A sheet-metal hood covers the gears on top of a film carriage. Its 1.5 mm lid must lie with its upper face 115 mm above the carriage's 8 mm top plate, on three supports. Plate and lid have 6.6 mm holes for M6 screws: 16 mm long from below the plate, 10 mm long from above the lid. The supports carry the hood's weight and the push of a hand. The tightest one stands 94 mm from the axis of a turning gear 160 mm across. At three to a machine, 360 are needed a year.

The height settles the length: 115 less the lid's 1.5 mm leaves 113.5 mm. A round bar tapped at both ends needs no welding or bracket, and the hood comes off with three screws from above.

I use 14 mm aluminium 6061-T6, faced to length. The gear's edge is 80 mm from its axis, so the post passes it by 94 - 80 - 7 = 7 mm. The bar still leaves 4 mm of wall round the M6 thread. The screws reach 8 mm into the lower end and 8.5 mm into the upper, so threads 12 mm deep keep them from bottoming. Both ends are the same, and the post cannot be fitted upside down.

CAD program (CadQuery, mm):

```python
"""Hood post."""

import cadquery as cq

PITCH = {3: 0.5, 4: 0.7, 5: 0.8, 6: 1, 8: 1.25, 10: 1.5, 12: 1.75, 20: 2.5}
HOOD_H = 115
HOOD_T = 1.5
HOOD_POST_D = 14


def tap_blind(body, d, depth, end):
    """Blind threads, with the tap drill's hole three pitches deeper."""
    body = body.faces(end).workplane().hole(d, depth)
    return body.faces(end).workplane().hole(round(d - PITCH[d] + 0.01, 1), depth + 3 * PITCH[d])


d = HOOD_POST_D
length = HOOD_H - HOOD_T
thread = 6
depth = 12

bar = cq.Workplane("XY").circle(d / 2).extrude(length)
bar = tap_blind(bar, thread, depth, ">Z")
bar = tap_blind(bar, thread, depth, "<Z")

result = bar
```
